- Carries work that ends in a 60° male point, up to 7 mm across, on a live centre.
- The work's sharp apex must not touch bottom.
- Datum: the spindle's front face. Its socket tapers 1:5 from 12.14 mm there.
- Removal: a drift in a 7 mm cross hole, front edge 13.8 mm behind the datum. The tip's end must reach 1 to 3 mm into this hole.
- The taper is the only stop and lock.
- Load: 400 N across, 1,000 N along the axis.
- Allowed length out of the spindle: 30 mm.
- Coolant and fine chips; the seat must stay true to the stem.
- Yearly need: 3,000.

A female 60° seat does the work: 8 mm wide at the mouth, narrowing to a 1 mm hole. A full 8 mm point would have its apex 6.9 mm deep, and the hole runs 7 mm before its drill point, so the apex stays free. Work no wider than the hole slips into it and is not carried: a 3 mm hole would leave out all work 3 mm across or less, while this one leaves out only work of 1 mm or less.

The head is 10.5 mm across and 12.5 mm long, which leaves 1.25 mm of wall at the mouth before the edge chamfer. At its root, 400 N × 12.5 mm bends it at only 44 MPa.

The stem is 19 mm long, 12.8 mm at its large end, with a 1:5 taper. It reaches 1.9 mm into the cross hole for the drift, and the head ends 15.8 mm out of the spindle.

A small centre hole in the stem's end faces the seat, so the stem can be ground between centres, true to the seat. The tip is turned from 100Cr6 and hardened to about 60 HRC against wear.

The part in build123d (millimetres):

```python
"""Hollow tip. z runs from the stem's end, 15.7 mm behind the spindle's front face, toward the work."""

from math import radians, tan
from build123d import *

EDGE = 0.3
LEAD_IN = 0.7
CORNER_R = 0.5
POINT_ANGLE = 60  # of the seat and of the stem's centre hole
CENTRE_D, CENTRE_PILOT_D, CENTRE_DEPTH = 3, 1.6, 3  # centre holes for grinding
STEM_D, STEM_L, STEM_TAPER = 12.8, 19, 1 / 5
STEM_END_D = STEM_D - STEM_L * STEM_TAPER
HOLLOW_D, HOLLOW_L = 10.5, 31.5
HOLLOW_CONE_D, HOLLOW_PILOT_D, HOLLOW_DEPTH = 8, 1, 7  # takes pointed work wider than the pilot


def cone_l(large, small=0, angle=POINT_ANGLE):
    return (large - small) / 2 / tan(radians(angle / 2))


def profile(*corners):
    """Half section through (diameter, z) corners; a third number is the radius of the arc that leads there."""
    with BuildSketch(Plane.XZ) as sketch:
        with BuildLine():
            for start, (d, z, *arc) in zip(corners, corners[1:] + corners[:1]):
                ends = (start[0] / 2, start[1]), (d / 2, z)
                RadiusArc(*ends, *arc) if arc else Line(*ends)
        make_face()
    return sketch.sketch


def drilled(d, z, depth, sink_d=None, sink_angle=POINT_ANGLE):
    """Half section of a hole from the face at z, with its drill point; a negative depth goes toward -z."""
    way = 1 if depth > 0 else -1
    mouth = [(sink_d, z), (d, z + way * cone_l(sink_d, d, sink_angle))] if sink_d else [(d, z)]
    return profile((0, z), *mouth, (d, z + depth), (0, z + depth + way * cone_l(d, 0, 118)))


def rims(builder, *corners):
    """The circular edges at (diameter, z) corners."""
    return [edge for edge in builder.edges().filter_by(GeomType.CIRCLE) for d, z in corners
            if abs(edge.radius - d / 2) + abs(edge.arc_center.Z - z) < 1e-3]


def tip_blank(*head):
    """The taper stem, under a head."""
    with BuildPart() as tip:
        revolve(profile((0, 0), (STEM_END_D, 0), (STEM_D, STEM_L), *head), Axis.Z)
        chamfer(rims(tip, (STEM_END_D, 0)), LEAD_IN)
    return tip.part


with BuildPart() as tip:
    add(tip_blank((HOLLOW_D, STEM_L), (HOLLOW_D, HOLLOW_L), (0, HOLLOW_L)))
    fillet(rims(tip, (HOLLOW_D, STEM_L)), CORNER_R)
    chamfer(rims(tip, (HOLLOW_D, HOLLOW_L)), EDGE)
    revolve(drilled(HOLLOW_PILOT_D, HOLLOW_L, -HOLLOW_DEPTH, HOLLOW_CONE_D), Axis.Z, mode=Mode.SUBTRACT)
    revolve(drilled(CENTRE_PILOT_D, 0, CENTRE_DEPTH, CENTRE_D), Axis.Z, mode=Mode.SUBTRACT)

result = tip.part
```
